A stainless cable tube, 17.4 mm across, comes up through a robot joint's circuit board, ends level with the board's top and turns at up to 30 rpm; this piece guides it and, fixed in the board's 19.2 mm hole, also centres the encoder readers on the tube. The board is 1.6 mm thick, and a magnet ring turns 1.6 mm below its underside. Above the tube the piece must hold a rubber grommet, made for a 16 mm hole in a 1 mm wall with a 17.2 x 1.2 mm rim behind it, so that the grommet grips the wires without touching the tube; there are 19 mm of height above the board, and 9,000 are needed a year.

Slow turning, light load and grease suit a plain bearing, and brass C360 runs well on stainless and turns quickly from bar.

The bore is 17.48 mm, 0.04 mm of play a side. The seat, 19.1 mm across, leaves 0.05 mm a side for adhesive, and a 20.8 mm collar rests on the board and squares the bush. The lower end reaches 1.2 mm below the board, which makes the bearing 2.8 mm long and still leaves 0.4 mm to the magnet ring.

The collar rises 8 mm above the board and ends in an inward lip, 1 mm thick with a 16 mm hole, that takes the grommet. The grommet's rim then hangs 5.8 mm above the end of the tube, so the wires are held still while the tube turns below them.

The part in CadQuery (millimetres):

```python
"""Large tube bush. The cable tube's greased upper bearing. It is bonded into the board, and so centres the readers on the ring; its lip carries the grommet.
The origin is on the tube's axis, 46.1 mm below the board's top; +z is up."""

import cadquery as cq

GLUE_GAP = 0.05
RUNNING_PLAY = 0.04
tube_r = 9
deck = 22
bush_rise = 8
CARRIER = 6.5
TUBE_WALL = 1
TUBE_STEP = 0.3
BUSH_DROP = 1.2
BUSH_LIP = 1
BOARD = 1.6
LOWER_POST = 16

carrier_top = deck + CARRIER
board_z = carrier_top + LOWER_POST
board_top = board_z + BOARD
journal_r, bush_r, bush_top = tube_r - TUBE_STEP, tube_r + 0.6, board_top + bush_rise

bore, seat, collar, bottom, lip = journal_r + RUNNING_PLAY, bush_r - GLUE_GAP, bush_r + 0.8, board_z - BUSH_DROP, bush_top - BUSH_LIP
bush = (
    cq.Workplane("XZ")
    .polyline([(bore, bottom), (seat, bottom), (seat, board_top), (collar, board_top), (collar, bush_top), (tube_r - TUBE_WALL, bush_top),
               (tube_r - TUBE_WALL, lip), (bore, lip)])
    .close()
    .revolve(360, (0, 0), (0, 1))
    .faces("<Z").edges().chamfer(0.3)
)

result = bush
```
